An RF matching network needs its series coil: 1.15 µH at 13.56 MHz, carrying about 33 A. A small fan blows air down over it.

The coil lies level between two upright capacitors, whose facing sides are 165 mm apart. Take the point midway between them, on the coil's axis, as datum. The coil ends on two flat copper pads, one towards each capacitor. The pads are 16 mm wide, centred 44 mm to each side of the datum, with their top faces 27 mm above the axis. Seen from the front, the right one reaches from 22 to 50 mm in front of the axis, the left one as far behind it.

A turning insulated shaft passes upright in front of the coil; its surface is 44 mm from the coil's axis. The coil must hold its shape with no former. One per system, 20 a year.

At 13.56 MHz the current stays in the outer 0.02 mm of copper, so a solid rod would carry no more than a tube. The coil is wound from 6 mm copper tube with a 1 mm wall, which is stiff enough to stand without a former.

Six turns of 30 mm mean radius at 14 mm pitch give 1.15 µH by Wheeler's formula. The winding is 84 mm long, so its ends land on the pads, and it stays over 35 mm from each capacitor. Its outside radius of 33 mm leaves 11 mm to the shaft. Between turns are 8 mm of air for cooling and insulation.

A whole number of turns brings both ends out at the top. There they run straight for 50 mm, one forwards and one backwards, and lie on the pads. The tube's resistance would be about 0.064 Ω if it were straight. In the winding, neighbouring turns crowd the current to one side of the tube and raise this by some 40%, to about 0.09 Ω, so 33 A makes about 100 W of heat.

The model, in build123d:

```python
"""Match coil, drawn upright: z runs along its axis from the left end to the right, and the brief's datum is at z = 42.
As fitted, x points up and y to the front, so the leg drawn towards FRONT points back, and the other one forwards."""

from build123d import *

COIL_D = 6
COIL_R = 30
COIL_PITCH = 14
COIL_TURNS = 6
COIL_LEG = 50
CUT = Mode.SUBTRACT
FRONT = (0, -1, 0)
BACK = (0, 1, 0)


def swept(path, d, wall):
    with BuildSketch(Plane(path @ 0, z_dir=path % 0)) as section:
        Circle(d / 2)
        Circle(d / 2 - wall, mode=CUT)
    sweep(section.sketch, path)


with BuildPart() as coil:
    with BuildLine() as winding:
        Helix(COIL_PITCH, COIL_TURNS * COIL_PITCH, COIL_R)
    swept(winding.wire(), COIL_D, 1)
    for end, way in zip(coil.faces().filter_by(GeomType.PLANE).sort_by(Axis.Z), (FRONT, BACK)):
        extrude(end, amount=COIL_LEG, dir=way)

result = coil.part
```
